A transformer bobbin needs terminals that hold the wire ends and solder into a circuit board. Measure from the mouth of the hole in the bobbin, outwards positive.

- Bobbin: rigid phenolic, with a blind round hole 0.99 to 1.05 mm across and 3.2 mm deep. Its mouth is a 90° cone, 1.5 mm wide. The terminal is pressed in to a set height and must not touch the floor.
- Board: from 4.5 to 6.1 mm, with a plated 1.5 mm hole. The tip must come 1 to 2.5 mm out of the far side.
- Wire is wrapped on between bobbin and board and dip-soldered at 350 °C for 3 s.
- Loads: 10 N sideways at 1.5 mm; 20 N pull-out.
- Current: 3 A.
- Quantity: 3.6 million a year.

Millions of plain, solderable terminals point to tinned wire, cut from the reel and finished in the same run. I use 1.0 mm, which enters the 1.5 mm board hole easily.

The side load sets the material. The bobbin supports the wire from 0.25 mm below the mouth, so 10 N acts on a 1.75 mm lever and gives 178 MPa. Hard phosphor bronze takes that; soft copper would bend. At 3 A it carries only 3.8 A/mm².

The length is 11.0 mm: 3.0 in the hole, 0.2 short of its floor, and 8.0 outside, so the tip comes 1.9 through the board. Both ends have a 0.15 bevel, one to enter the bobbin and one to enter the board.

A plain wire would be loose in a 1.05 hole. The buried end therefore gets a straight knurl, 1.10 over its crests, called up for the shop and drawn as plain wire. Its grip still needs a pull test.

The part in OpenSCAD (millimetres):

```openscad
// Pin. Tinned bronze wire, bevelled to enter body and board. Z = 0 is the buried end; the mouth of the hole is at Z = 3.0.
// Drawn plain, but made with a straight knurl against pulling out and turning: 12 teeth, 1.10 over the crests, from Z = 0.5 to 2.7.

$fn = 96;

PIN_D = 1.0;
PIN_OUT = 8.0;
PIN_BEVEL = 0.15;
PIN_IN = 3.0;  // pressed in to a set height, clear of the hole's floor
PIN_L = PIN_IN + PIN_OUT;

module pin() {
    rotate_extrude()
        polygon([
            [0, 0],
            [PIN_D / 2 - PIN_BEVEL, 0],
            [PIN_D / 2, PIN_BEVEL],
            [PIN_D / 2, PIN_L - PIN_BEVEL],
            [PIN_D / 2 - PIN_BEVEL, PIN_L],
            [0, PIN_L]
        ]);
}

pin();
```
